A driverless forklift has two legs, each with a load wheel at its tip. This part covers the wheel from above and in front, and carries a scanner pod. x runs forward from the axle, y outward from the leg's upright web, z up from the floor.

- Wheel: 285 diameter, axle at z 142.5, from y 5 to 105.
- The leg's box section ends at x −200 with its top at z 280; the flank plane is at y 120.
- The part is welded to the web along its edge at y 0. On the other leg it is the opposite edge.
- A cable tube of 14 outside diameter must pass over the tyre, under this part, at least 10 clear of it.
- A moving lug sweeps over the leg at z 325.
- The pod hangs on the front at y 25, z 183 and 227. Its cable passes at y 95, z 205. On the other leg these places are mirrored.
- The pod meets knocks from pallets.
- 600 a year, indoors.

The height is squeezed between the tyre's top at 285 and the lug at 325. I put the outer face at 320 and make the hood from 8 mm S235. Its underside is then at 312, so the 14 mm tube passes 13 over the tyre, and the lug clears the top by 5.

One laser-cut strip, 120 wide, is bent twice: about 18 degrees where its rise from the leg levels out, and 90 degrees at the tip. The front leaf's inner face is at x 152, 9.5 ahead of the tyre, and it runs down to z 100.

The 8 mm also gives the pod's M8 screws a full diameter of thread, so no nuts are needed between hood and wheel. Screw holes and a 25 mm cable hole are repeated at y 25 and y 95. The same piece then fits either leg, and one drawing covers all 600. Cut edges are broken 0.3 for the fitters' hands.

The part in FreeCAD (millimetres):

```python
"""Wheel hood."""

import math
import FreeCAD as App
import Part
from FreeCAD import Vector

AFT = Vector(-1, 0, 0)
FAR = Vector(0, 1, 0)
UP = Vector(0, 0, 1)


def about(middle, half):
    return (middle + half, middle - half)


HALF = 635  # half the chassis width
DECK_Z = 280
DECK_T = 20
EDGE_BREAK = 0.3  # the chamfer on cut edges that a hand meets
SCANNER_Z = DECK_Z - DECK_T  # the pod's scanner hangs from this level
STEER_X, WHEELBASE, LEG_GAP = 285, 1450, 900
AXLE_X = STEER_X + WHEELBASE
RAIL_H = 50
WEB_T = 15
TIP_X = 1895
HOOD_START = 1535
WHEEL_HOOD_T = 8
WEB_Y = LEG_GAP / 2 + RAIL_H
LEG_Y = WEB_Y + WEB_T
TIP_EDGE = [(HOOD_START, DECK_Z - 4), (1670, 320, 120), (TIP_X, 320, 80), (TIP_X, 100)]
POD_T = 8
POD_Z = 142
POD_MIDDLE = (POD_Z + POD_T + SCANNER_Z) / 2
PORT_D = 25
POD_FIX_D = 8
POD_FIX_Y = 540
POD_FIX_ZS = about(POD_MIDDLE, 22)


def outline(points):
    """A face in the XZ plane through corners (x, z) or (x, z, radius)."""
    corners = [Vector(p[0], 0, p[1]) for p in points]
    runs = []
    for p, corner, before, after in zip(points, corners, corners[-1:] + corners, corners[1:] + corners[:1]):
        if len(p) < 3:
            runs.append([corner])
            continue
        r = p[2]
        back = (before - corner).normalize()
        on = (after - corner).normalize()
        half = back.getAngle(on) / 2
        reach = r / math.tan(half)
        middle = corner + (back + on).normalize() * (r / math.sin(half) - r)
        runs.append([corner + back * reach, middle, corner + on * reach])
    edges = []
    for run, following in zip(runs, runs[1:] + runs[:1]):
        if len(run) == 3:
            edges.append(Part.Arc(*run).toShape())
        edges.append(Part.LineSegment(run[-1], following[0]).toShape())
    return Part.Face(Part.Wire(edges))


def band(path, t):
    """The section of bent sheet: path is one face, and the metal lies t to its left."""
    corners = [Vector(p[0], p[1], 0) for p in path]
    lefts = [UP.cross(b - a).normalize() for a, b in zip(corners, corners[1:])]
    other = []
    for p, corner, before, after in zip(path, corners, lefts[:1] + lefts, lefts + lefts[-1:]):
        spot = corner + (before + after) * (t / (1 + before.dot(after)))
        other.append((spot.x, spot.y, *(r - math.copysign(1, before.cross(after).z) * t for r in p[2:])))
    return [*path, *reversed(other)]


def sheet_rims(part):
    """The edges between a sheet's two sides and its cut faces, without those of round holes."""
    rims = []
    for e in part.Edges:
        c = e.CenterOfMass
        on_flank = abs(c.y - width / 2) > width / 2 - 1
        at_end = c.x < HOOD_START - AXLE_X + WHEEL_HOOD_T or c.z < TIP_EDGE[-1][1] + 1
        if e.Length > WHEEL_HOOD_T + 0.01 and (on_flank or at_end):
            rims.append(e)
    return rims


def from_axle(points):
    return [(x - AXLE_X, *rest) for x, *rest in points]


width = HALF - LEG_Y

hood = outline(from_axle(band(TIP_EDGE, -WHEEL_HOOD_T))).extrude(FAR * width)
for y in (POD_FIX_Y - LEG_Y, HALF - POD_FIX_Y):  # tapped for either leg
    for z in POD_FIX_ZS:
        hood = hood.cut(Part.makeCylinder(POD_FIX_D / 2, WHEEL_HOOD_T, Vector(TIP_X - AXLE_X, y, z), AFT))
    hood = hood.cut(Part.makeCylinder(PORT_D / 2, WHEEL_HOOD_T, Vector(TIP_X - AXLE_X, y, POD_MIDDLE), AFT))
hood = hood.makeChamfer(EDGE_BREAK, sheet_rims(hood))

result = hood
Part.show(result)
```
